In a planetary gearbox, the planets of one stage must not rub on the carrier of the next, where pressed pins end flush with the surface. The gap between planets and carrier is 0.5 mm. A sun gear with an 8.5 mm tip diameter passes through its middle, and a ring gear with a 27.7 mm tip diameter surrounds it. The planets' pins sit on a 9 mm radius and are up to 4 mm thick. The gears are spur gears, so the axial force is small, but the two sides differ in speed by up to about 770 rpm, in grease. Each gearbox has two such places, which makes 80,000 pieces a year.

A loose flat ring does this job, blanked from strip that is already hardened, so nothing has to be heat-treated and flattened afterwards.

At 0.3 mm it leaves 0.2 mm of the gap as play. The outside is 27.3 mm, which leaves 0.2 mm to the ring gear's tips. The bore is 9.4 mm, which leaves 0.45 mm to the sun. The ring gear therefore guides the washer, and the sun's teeth do not cut into its bore.

Between those two edges it covers the whole end of every pin and planet bore, so it also keeps the planets on their pins. Blanking leaves a burr on one face, which would scrape the planets or the carrier, so the rings are tumbled until it is gone. Both faces are then alike, so it can go in either way up.

The part in FreeCAD (millimetres):

```python
"""Thrust washer."""

import FreeCAD as App
import Part
from FreeCAD import Vector

WASHER_T = 0.3
WASHER_BORE = 9.4
WASHER_D = 27.3

disc = Part.makeCylinder(WASHER_D / 2, WASHER_T)
bore = Part.makeCylinder(WASHER_BORE / 2, WASHER_T + 2, Vector(0, 0, -1))

result = disc.cut(bore)
Part.show(result)
```
